The owner starts and stops a pool cleaner with one push button on its top. This is the visible cap over a sealed switch: 60,000 a year, in full sun, flooded in use, pressed with wet fingers.

Use the foot of the panel's guide sleeve as z = 0, upward positive. The guide is a 23.6 mm square opening with 8.8 mm corners, straight up to z 5; above that it widens into a funnel whose rim ends about 10.5 up. The sleeve is 27.6 square outside. The switch's stem is 4 mm in diameter, on the opening's centre line, with its tip at z 2. The switch's body ends at z -4.9. Travel is 1.5 mm, sprung and stopped inside the switch. The cap goes in from below and must not come out upward.

The face stands at z 8, below the funnel's rim, so a flat object laid on the panel doesn't press it. The cap is 23 mm square with 8.5 mm corners, which leaves 0.3 all round for grit and water.

A flange 26.6 square at its foot comes up against the sleeve. It overlaps the opening by 1.5 mm a side and traps the cap without a fastener.

Inside, a 6.5 mm boss has a 4.1 mm hole for the 4 mm stem, with three small ribs that reach in to a 3.9 mm circle and crush on the stem. A plain 3.9 mm hole would stretch the boss by up to 0.1 in 3.9, or 2.6%, where ASA under lasting strain should stay below about 1%, so it might crack. Fully pressed, the boss still clears the switch's body by 0.9 mm. The hole runs on to within 2 mm of the face, and the three ribs with it, so that the core pin draws out. That leaves the boss a wall of 1.2 mm under the 2 mm face, which is the usual limit, and 1.1 at its foot, round the stem. A 7 mm boss with a thinner core of 2.8 above the stem would be 2.1 thick there, and likely to leave a sink mark on top. A 1 mm rib across the hole, from the face down to z 2, gives the stem's tip an edge to push on.

It is moulded in ASA, which keeps its colour outdoors, with 1.8 mm walls and the parting line hidden in the flange.

The model, in CadQuery:

```python
"""Button. Its origin is the middle of its face."""

from math import radians, tan
import cadquery as cq

DRAFT = 0.7
BUTTON_W = 23
UP = (0, 0, 1)
DOWN = (0, 0, -1)


def slope(angle):
    return tan(radians(angle))


def peg(at, way, d, h, draft=DRAFT):
    """A round boss or core pin that narrows along its way."""
    return cq.Solid.makeCone(d / 2, d / 2 - h * slope(draft), h, at, way)


def upright(sketch, z0, z1):
    return cq.Workplane("XY", origin=(0, 0, z0)).placeSketch(sketch).extrude(z1 - z0)


def ruled(*levels):
    """A solid with straight sides through levels (z, sketch)."""
    sketches = [sketch.moved(cq.Location((0, 0, z))) for z, sketch in levels]
    return cq.Workplane("XY").placeSketch(*sketches).loft(ruled=True)


def button_plan(grow):
    width = BUTTON_W + 2 * grow
    return cq.Sketch().rect(width, width).vertices().fillet(8.5 + grow)


part = ruled((-8, button_plan(0)), (0, button_plan(-0.1))).faces(">Z").edges().fillet(1.5)
part = part.union(upright(button_plan(1.8), -9.5, -8))  # flange
part = part.cut(ruled((-9.5, button_plan(-1.8)), (-2, button_plan(-1.95))))
part = part.union(peg((0, 0, -1.5), DOWN, 6.5, 9))
part = part.cut(peg((0, 0, -11), UP, 4.15, 9, 0.3))  # round the switch's stem; 4.1 wide at its tip

# ribs that crush on the stem; they run up to the face, so that the core pin draws
for a in (90, 210, 330):
    part = part.union(peg((2.32, 0, -1.5), DOWN, 0.8, 8.5, 0.3).rotate((0, 0, 0), (0, 0, 1), a))

# rib that pushes on the stem's tip
part = part.union(ruled(*[(z, cq.Sketch().rect(2 * 2.5, 2 * half)) for z, half in ((-6, 0.45), (-1.5, 0.5))]))

result = part
```
